A toy car's rear axle needs its driven gear, 2,000 a year, at a price that rules out a tool of its own.

It meshes with a moulded pinion: module 1, 9 teeth, 20 degree pressure angle, profile shift +0.4, face 6 mm wide. The centres are 25.1 mm apart, and play in the axle's holes moves them between 24.95 and 25.25. The motor runs at 3,500 rpm unloaded and the axle should do less than 950.

The axle is a 4 mm rod, 25 mm above the ground, and moves 0.5 mm endways either way. A separate collar, glued to rod and gear, will lock the two together; the gear itself must sit true on the rod. At least 3 mm must stay free under the teeth. The highest torque on the axle is 7.6 mN m. It runs dry, indoors.

At 7.6 mN m the teeth see 7.6 / 20.5 = 0.37 N, so laser-cut plywood is strong enough and needs no tool. I make it 4 mm thick: the 6 mm pinion still covers it over the end play.

Centres near 25 mm at module 1 mean 50 teeth in all, so the gear has 41. That gives 4.56:1, about 770 rpm. Its profile shift is -0.4, opposite to the pinion's, which keeps those centres. The tips then measure 42.2 mm and leave 3.9 mm to the ground.

Cut wood and a loose axle need room, so each tooth is 0.3 mm thinner than theory. At the closest centres some backlash remains.

A laser-cut hole scatters too much to centre a gear. The laser cuts only a pilot, and the bore is drilled to 3.9 mm, a light press on a full-size rod that keeps the gear true while the collar's glue sets. A rod more than 0.1 mm thin would be loose in it and has to be sorted out.

The part in FreeCAD (millimetres):

```python
"""Gear."""

from math import acos, cos, degrees, pi, radians, sin, tan
import FreeCAD as App
import Part
from FreeCAD import Vector

THICK_PLY = 4
MODULE = 1
GEAR_TEETH = 41
PRESSURE_ANGLE, SHIFT, DEDENDUM, BACKLASH = 20, 0.4, 1.4, 0.3  # the backlash comes off the gear
GEAR_BORE = 3.9  # drilled: a press fit that centres and squares it, while its glued hub locks it


def polar(radius, angle):
    return Vector(radius * cos(radians(angle)), radius * sin(radians(angle)), 0)


def spur_teeth(teeth, shift, thinning=0):
    """An involute spur wheel with a tooth on +x; each flank is an arc through three points of the involute."""
    pitch, pressure = MODULE * teeth / 2, radians(PRESSURE_ANGLE)
    base, tip, root = pitch * cos(pressure), pitch + MODULE * (1 + shift), pitch - MODULE * (DEDENDUM - shift)
    thickness = MODULE * (pi / 2 + 2 * shift * tan(pressure)) - thinning

    def half(radius):
        angle = acos(base / radius)
        return degrees(thickness / (2 * pitch) + tan(pressure) - pressure - tan(angle) + angle)

    flank, step = (base, (base + tip) / 2, tip), 360 / teeth
    edges = []
    for at in (k * step for k in range(teeth)):
        rising = [polar(r, at - half(r)) for r in flank]
        falling = [polar(r, at + half(r)) for r in reversed(flank)]
        root_start = polar(root, at + half(base))
        root_end = polar(root, at + step - half(base))
        edges += [
            Part.LineSegment(polar(root, at - half(base)), rising[0]).toShape(),
            Part.Arc(*rising).toShape(),
            Part.Arc(rising[-1], polar(tip, at), falling[0]).toShape(),
            Part.Arc(*falling).toShape(),
            Part.LineSegment(falling[-1], root_start).toShape(),
            Part.Arc(root_start, polar(root, at + step / 2), root_end).toShape(),
        ]
    return Part.Face(Part.Wire(edges))


gear = spur_teeth(GEAR_TEETH, -SHIFT, BACKLASH).extrude(Vector(0, 0, THICK_PLY))
gear = gear.cut(Part.makeCylinder(GEAR_BORE / 2, THICK_PLY + 2, Vector(0, 0, -1)))

result = gear
Part.show(result)
```
